A tilting rotor's housing splits along its middle plane, and this half carries the tilt servo. With x from that plane into this half, y back from the aircraft's nose and heights from the ground, a 7 × 3 mm bearing sits at x 5.2 to 8.2, y 59, height 48.5. The servo's lugs rest 0.5 mm beyond the plane, with 2 mm screws at y 71.5 and 100, height 48.5. A 6 mm wide beam lies on the plane; 2 mm screws through it at y 67 and 89, height 32.5, draw the halves together. The rear meets a nacelle at y 104, 33 mm wide, heights 20 to 59. An 8 mm wide cradle tilts 90° forward and must stop at 15° back, its heel then at y 59.5. Thrust is 3.5 N at y 40, the link pulls with 16 N, and three motor leads leave in front. Needed: 6,000 a year, glossy.

The shell shows, so it is ABS with a gloss lacquer outside, and has 1 mm walls. Every boss, post and bearing seat points along x, the way the tool opens, so no slides are needed.

A 1 mm skin sinks over thick plastic behind it. Holes that ended just past the screws' points would leave the posts and screw bosses solid for their last 5 to 9 mm, and a core that ended 3 mm behind the bearing would leave a foot 3 mm thick. All of them therefore run on to the inside of the skin, the screw holes as a thinner step. The core pins for the servo's posts are thus up to 16 mm long and under 1.8 mm thick, and could bend, so each is a separate pin that can be replaced. The webs are 0.6 mm thick at their inner edge and, with draft, up to 0.9 mm at the side wall.

Some sink is left, so straight from the mould the skin isn't glossy all over. Where they meet it, the walls of posts and bosses are still 1.7 mm thick and the bearing seat's 1.9 mm, the webs are over 0.6 mm, and the three ribs that line up the other half are 3 mm wide. The outside of each shell is therefore filled where it has sunk, sanded smooth and sprayed with a gloss lacquer made for ABS. That is handwork on all 6,000 a year, but the lacquer gives the gloss, so the cavity needs no mirror polish.

The link pulls the servo toward the pivot with 16 N. The servo's two posts are therefore webbed to the roof, and the front one also to the bearing seat, so that they bend little. Even at 0.6 mm, the web to the bearing seat would carry the whole 16 N at about 3 MPa. Other webs lead the thrust from the floor into the bosses that clamp the beam.

A slot for the cradle's neck reaches 4.6 mm from the middle plane, 0.6 mm clear, and ends at y 59.5, where the heel stops. The leads leave through a notch low in the front face, from height 30 to 34.5. Where the 2 mm tapping screws grip, their holes narrow from 1.77 mm at the mouth to 1.55 mm, and three small ribs line up the other half.

CAD program (build123d, mm):

```python
"""Servo shell. The brief's x and y are negative here: this half lies toward -X, and y falls from the nose backward."""

from bisect import bisect
from functools import cache
from math import radians, tan
from build123d import *

DRAFT = 1
NACELLE_FRONT = -104
SPAR_Z = 32.5
BEAM_WIDTH, BEAM_SCREWS = 6, (-67, -89)  # a driver reaches both ahead of the leading edge
HOUSING_FRONT, WALL, WEB = -50.3, 1, 0.6  # thin webs sink the skin less; what sink is left is filled, sanded and lacquered
HOUSING = [(HOUSING_FRONT, 13.2, 23, 52), (-62, 14.6, 21.5, 55), (-80, 16, 20.3, 58), (NACELLE_FRONT, 16.5, 20, 59)]  # y, half width, bottom, top
HOUSING_CHIN = 16.5  # half width at the bottom, which doesn't taper
HOUSING_CORNER = 4.5
HOOD_Z, HOOD_HALF, HOOD_END = 58.3, 11, -88  # the ridge that runs out in the housing's top
NECK_SLOT, NECK_PLAY = (34, -59.5), 0.6  # its foot, and its end in the ridge, which is the cradle's stop
PIVOT_Y, PIVOT_Z = -59, 48.5
NECK_WIDTH = 8
BEARING_D = 7
BEARING_WIDTH = 3
BEARING_X = 5.2
LINK_LENGTH = 19
TILT_SERVO_AT = (6.5, PIVOT_Y - LINK_LENGTH, PIVOT_Z)
LEAD_NOTCH, CRANK_NOTCH = (10.5, 30, 34.5), (12.2, 39.8, 44.8)  # in the housing's face: half width, bottom, top
PILOT_D, CORE_D = 1.55, 1.2  # where a screw grips, and the thinner step from there to the skin
SHELL_SCREW = 14
SERVO_SCREW = 8
TILT_SERVO = (23.5, 8, 14.3)
SERVO_DOME = 2.5
SERVO_LUG = (4.5, 1.2, 2.3)


def smooth(rows, t):
    """The values at t on curves that pass through the rows and never overshoot them."""
    rows = sorted(rows)
    t = min(max(t, rows[0][0]), rows[-1][0])
    k = min(bisect([r[0] for r in rows], t), len(rows) - 1) - 1

    def rate(i):
        i = min(max(i, 0), len(rows) - 2)
        return [(v - u) / (rows[i + 1][0] - rows[i][0]) for u, v in zip(rows[i][1:], rows[i + 1][1:])]

    def slope(i):
        return [2 * p * q / (p + q) if p * q > 0 else 0 for p, q in zip(rate(i - 1), rate(i))]

    h = rows[k + 1][0] - rows[k][0]
    u = (t - rows[k][0]) / h
    return [(1 + 2 * u) * (1 - u) ** 2 * a + u * (1 - u) ** 2 * h * p + u * u * (3 - 2 * u) * b + u * u * (u - 1) * h * q
            for a, b, p, q in zip(rows[k][1:], rows[k + 1][1:], slope(k), slope(k + 1))]


def block(x0, x1, y0, y1, z0, z1):
    return Solid.make_box(abs(x1 - x0), abs(y1 - y0), abs(z1 - z0), Plane((min(x0, x1), min(y0, y1), min(z0, z1))))


def peg(d, x0, x1, y, z, draft=0.8 * DRAFT):
    """A boss or core pin along X, d across at its tip x1 and wider toward its root x0."""
    length, root = abs(x1 - x0), Plane((x0, y, z), z_dir=(x1 - x0, 0, 0))
    return Solid.make_cone(d / 2 + length * tan(radians(draft)), d / 2, length, root) if draft else Solid.make_cylinder(d / 2, length, root)


SHELL_SCREWS = [(y, SPAR_Z) for y in BEAM_SCREWS]


def housing_outline(y, inset):
    """The whole section at y; top and bottom fall away from the parting."""
    half, low, high = smooth(HOUSING, y)
    half, chin, low, high, fall = half - inset, HOUSING_CHIN - inset, low + inset, high - inset, half * tan(radians(2 * DRAFT))
    with BuildSketch() as outline:
        Polygon((0, low), (chin, low + fall), (half, high - fall), (0, high), (-half, high - fall), (-chin, low + fall), align=None)
        fillet([v for v in outline.vertices() if abs(v.X) > 1], HOUSING_CORNER - inset)
    return Plane.XZ.offset(-y) * outline.sketch


@cache
def housing_body(inset):
    """The housing's skin, or with an inset the room inside it, open at the rear."""
    front, rear = HOUSING_FRONT - 1.2 * inset, NACELLE_FRONT - (inset > 0)
    with BuildPart() as body:
        loft([housing_outline(front + (rear - front) * k / 5, inset) for k in range(6)])
        with BuildSketch(Plane.XZ.offset(-front)) as ridge:
            crest, foot = HOOD_Z + 2.6 - 1.55 * inset, HOUSING[0][3] - 2.2
            reach = (crest - foot) * HOOD_HALF / (HOOD_Z + 2.6 - foot)
            Polygon((0, crest), (-reach, foot), (-reach + 3, foot - 4), (reach - 3, foot - 4), (reach, foot), align=None)
            fillet(ridge.vertices().sort_by(Axis.Y)[-1], 6 - inset)
        extrude(amount=front - HOOD_END)
        for y, facing in ((front - 0.01, 1), (rear + 0.01, -1)):  # both ends fall back from the parting
            for way in (1, -1):
                split(bisect_by=Plane((0, y, 0), z_dir=(way * tan(radians(0.8 * DRAFT)), facing, 0)), keep=Keep.BOTTOM)
    return body.part


def web(x, y0, y1, z0, z1, way):
    """A rib inside the housing, from x out to the wall toward way * X."""
    with BuildPart() as rib:
        with BuildSketch(Plane.YZ.offset(x)), Locations(((y0 + y1) / 2, (z0 + z1) / 2)):
            Rectangle(y1 - y0, z1 - z0)
        extrude(amount=way * 18, taper=-0.6 * DRAFT)
        add(housing_body(WALL / 2), mode=Mode.INTERSECT)
    return rib.part


def face_notches(way):
    """For the motor's leads, well under the linkage; and on the linkage's side for the crank."""
    return [LEAD_NOTCH, CRANK_NOTCH] if way > 0 else [LEAD_NOTCH]


def housing_shell(way):
    """The half of the housing toward way * X, with its bearing seat; motor leads and the cradle's neck leave through its face."""
    outside = way * (HOUSING[-1][1] + 1)
    with BuildPart() as shell:
        add(housing_body(0))
        add(housing_body(WALL), mode=Mode.SUBTRACT)
        add(block(0, -outside, 0, -110, 0, 70), mode=Mode.SUBTRACT)
        add(block(-1 * way, way * (NECK_WIDTH / 2 + NECK_PLAY), -45, NECK_SLOT[1], NECK_SLOT[0], 70), mode=Mode.SUBTRACT)
        for half, low, high in face_notches(way):
            with BuildSketch(Plane.YZ), Locations((HOUSING_FRONT, (low + high) / 2)):
                Rectangle(5, high - low)
            extrude(amount=way * half, taper=DRAFT, mode=Mode.SUBTRACT)
        # Bearing seat: the outer ring is glued in against its shoulder, and comes off the axle with the shell
        add(peg(BEARING_D + 2 * WALL + 0.2, shell_wall(way), way * BEARING_X, PIVOT_Y, PIVOT_Z) & housing_body(WALL / 2))
        add(peg(BEARING_D + 0.1, way * BEARING_X, way * (BEARING_X + BEARING_WIDTH), PIVOT_Y, PIVOT_Z, 0), mode=Mode.SUBTRACT)
        add(Solid.make_cone(BEARING_D / 2 + 0.35, BEARING_D / 2, 0.35, Plane((way * BEARING_X, PIVOT_Y, PIVOT_Z), z_dir=(way, 0, 0))), mode=Mode.SUBTRACT)
        add(peg(BEARING_D - 1.4, way * BEARING_X, shell_wall(way), PIVOT_Y, PIVOT_Z) & housing_body(WALL), mode=Mode.SUBTRACT)  # cored on to the skin
        for y in BEAM_SCREWS:  # webs lead the rotor's thrust from the floor into the beam's bosses, and keep the motor's leads under the beam
            add(web(way * (BEAM_WIDTH / 2 + 0.5), y - WEB / 2, y + WEB / 2, HOUSING[-1][2] - 2, SPAR_Z + 4, way))
    return shell.part


def shell_wall(way):
    """An x just outside the side wall, from where bosses are drawn."""
    return way * (HOUSING_CHIN + 1)


def servo_lugs():
    """Where the tilt servo's screws stand: x of the lugs' underside, and their two y."""
    x, y, _ = TILT_SERVO_AT
    middle = y + TILT_SERVO[1] / 2 - TILT_SERVO[0] / 2
    return x - SERVO_DOME - SERVO_LUG[2] - SERVO_LUG[1], [middle + way * (TILT_SERVO[0] + 5) / 2 for way in (1, -1)]


@cache
def make_servo_shell():
    """The -X shell, which carries the servo and takes the screws; three ribs line the other shell up."""
    (lug_x, lug_ys), lug_z = servo_lugs(), TILT_SERVO_AT[2]
    with BuildPart() as shell:
        add(housing_shell(-1))
        for y, z in SHELL_SCREWS:
            add(peg(4.2, shell_wall(-1), -BEAM_WIDTH / 2, y, z) & housing_body(WALL / 2))
            add(peg(PILOT_D, -BEAM_WIDTH / 2, BEAM_WIDTH / 2 + 1.2 - SHELL_SCREW - 1, y, z), mode=Mode.SUBTRACT)
            add(peg(CORE_D, -BEAM_WIDTH / 2, shell_wall(-1), y, z) & housing_body(WALL), mode=Mode.SUBTRACT)
        # The servo's posts, webbed to the roof and to the bearing seat against the link's pull
        add(web(-BEARING_X - 0.5, max(lug_ys), PIVOT_Y - BEARING_D / 2 - 0.6, lug_z - WEB / 2, lug_z + WEB / 2, -1))
        for y in lug_ys:
            add(web(lug_x - 1.5, y - WEB / 2, y + WEB / 2, lug_z, HOOD_Z + 3, -1))
            add(peg(4.2, shell_wall(-1), lug_x, y, lug_z) & housing_body(WALL / 2))
            add(peg(PILOT_D, lug_x, lug_x + SERVO_LUG[1] - SERVO_SCREW - 1, y, lug_z), mode=Mode.SUBTRACT)
            add(peg(CORE_D, lug_x, shell_wall(-1), y, lug_z) & housing_body(WALL), mode=Mode.SUBTRACT)
        for y, row, down in ((-92, 2, 1), (-97, 1, -1), (-73, 1, -1)):
            face = smooth(HOUSING, y)[row] - down * WALL
            with BuildPart(mode=Mode.PRIVATE) as rib:
                for x, width, deep in ((shell_wall(-1), 3.4, 1.9), (1.5, 3, 1.45)):
                    with BuildSketch(Plane.YZ.offset(x)), Locations((y, face + down * (0.4 - deep) / 2)):
                        Rectangle(width, deep + 0.4)
                loft()
                add(housing_body(WALL / 2), mode=Mode.INTERSECT)
                add(block(-0.1, 2, y - 3, y + 3, face - down * 0.3, face + down), mode=Mode.SUBTRACT)
            add(rib.part)
    return shell.part


result = make_servo_shell()
```
